- Closes the lower end of a welded lifting ram and carries the gripper. Datum: the lift screw's axis.
- Ram above: an open steel box 390 mm wide, from 65 mm in front of the axis to 35 mm behind it.
- Gripper adapter below: 120 mm square, centred on the axis, with clearance holes for M12 at ±45, ±45 and 8 mm dowels at 0, ±45. The screws reach 16 mm into this part.
- At the top of the stroke the foot's upper side meets two 40 mm rubber buffers, 60 mm either side of the axis and 47 mm behind it.
- Hanging load: about 300 kg, with 1.7 kN m of tilt in a hard stop. The gripper must hang square to the ram's guides.
- 20 a year.

The buffers settle the depth. They reach 67 mm behind the axis, well past the ram's box, so the plate runs to 70 mm. It goes as far in front, which leaves 5 mm beyond the box for a weld. At 400 mm wide it has the same 5 mm at each side.

Welding pulls a plate out of true, and over a long gripper even a small angle shows. I laser-cut the plate from 25 mm S235, weld it to the ram and then face it to 22 mm, true to the seats of the guide rails. Threads and dowel holes are cut on the welded ram too.

Four M12 threads go right through. The tilt and the weight together put about 10 kN on the most loaded screw, and 16 mm of thread carries that. Two reamed 8 mm holes locate the gripper and have a 0.5 mm lead-in below, since it is offered up from there.

CAD program (build123d, mm):

```python
"""Ram foot."""

from build123d import *

UP, DOWN, FRONT, BACK, RIGHT, LEFT = (0, 0, 1), (0, 0, -1), (0, -1, 0), (0, 1, 0), (1, 0, 0), (-1, 0, 0)
HANGING = (Align.CENTER, Align.CENTER, Align.MAX)


def both(size, middle=0):
    return middle - size, middle + size


def grid(xs, ys, z):
    return [(x, y, z) for x in xs for y in ys]


LEAD_IN = 0.5
EDGE_BREAK = 0.5
DOWEL_D = 8
RELIEF = 3
RAM_T = 20
RAM_FRONT = -400
RAM_BACK = RAM_FRONT + RAM_T
RAM_SEAT = RAM_BACK - RELIEF
LID_W = 400
LID_D = 140
LID_T = 22
LID_OVER = 5
SUPPORT_AXIS = 48
SCREW_Y = RAM_SEAT + SUPPORT_AXIS
LID_Y = RAM_FRONT - LID_OVER + LID_D / 2 - SCREW_Y
ADAPTER_H = 50
ADAPTER_HOLES, ADAPTER_DOWELS = grid(both(45), both(45), ADAPTER_H), grid([0], both(45), ADAPTER_H)


def at(x, y, z, facing=UP, turn=0):
    """A place whose z points along facing."""
    across = {BACK: LEFT, RIGHT: BACK, LEFT: FRONT}.get(facing, RIGHT)
    return Location(Plane((x, y, z), across, facing)) * Rot(0, 0, turn)


def on(places, points, facing=UP):
    """The points of a piece, on each of its copies."""
    return [place * at(*point, facing) for place in places for point in points]


def level(points, z):
    return [(x, y, z) for x, y, _ in points]


def drilled(points, d, depth, facing=UP):
    with Locations(*on([Location()], points, facing)):
        Cylinder(d / 2, depth, align=HANGING, mode=Mode.SUBTRACT)


def eased(points, d, facing=UP, width=LEAD_IN):
    """Lead-in chamfers on the mouths of holes."""
    with Locations(*on([Location()], points, facing)):
        Cone(d / 2, d / 2 + width, width, align=HANGING, mode=Mode.SUBTRACT)


def flat_edges(part):
    """The edges of a plate's top and underside."""
    return part.faces().filter_by(Plane.XY).edges()


def lid_outline():
    with BuildSketch() as outline:
        with Locations((0, LID_Y)):
            RectangleRounded(LID_W, LID_D, 4)
    return outline.sketch


with BuildPart() as part:
    extrude(lid_outline(), LID_T)
    chamfer(flat_edges(part), EDGE_BREAK)
    drilled(level(ADAPTER_HOLES, LID_T), 12, LID_T)
    drilled(level(ADAPTER_DOWELS, LID_T), DOWEL_D, LID_T)
    eased(level(ADAPTER_DOWELS, 0), DOWEL_D, DOWN)

result = part.part
```
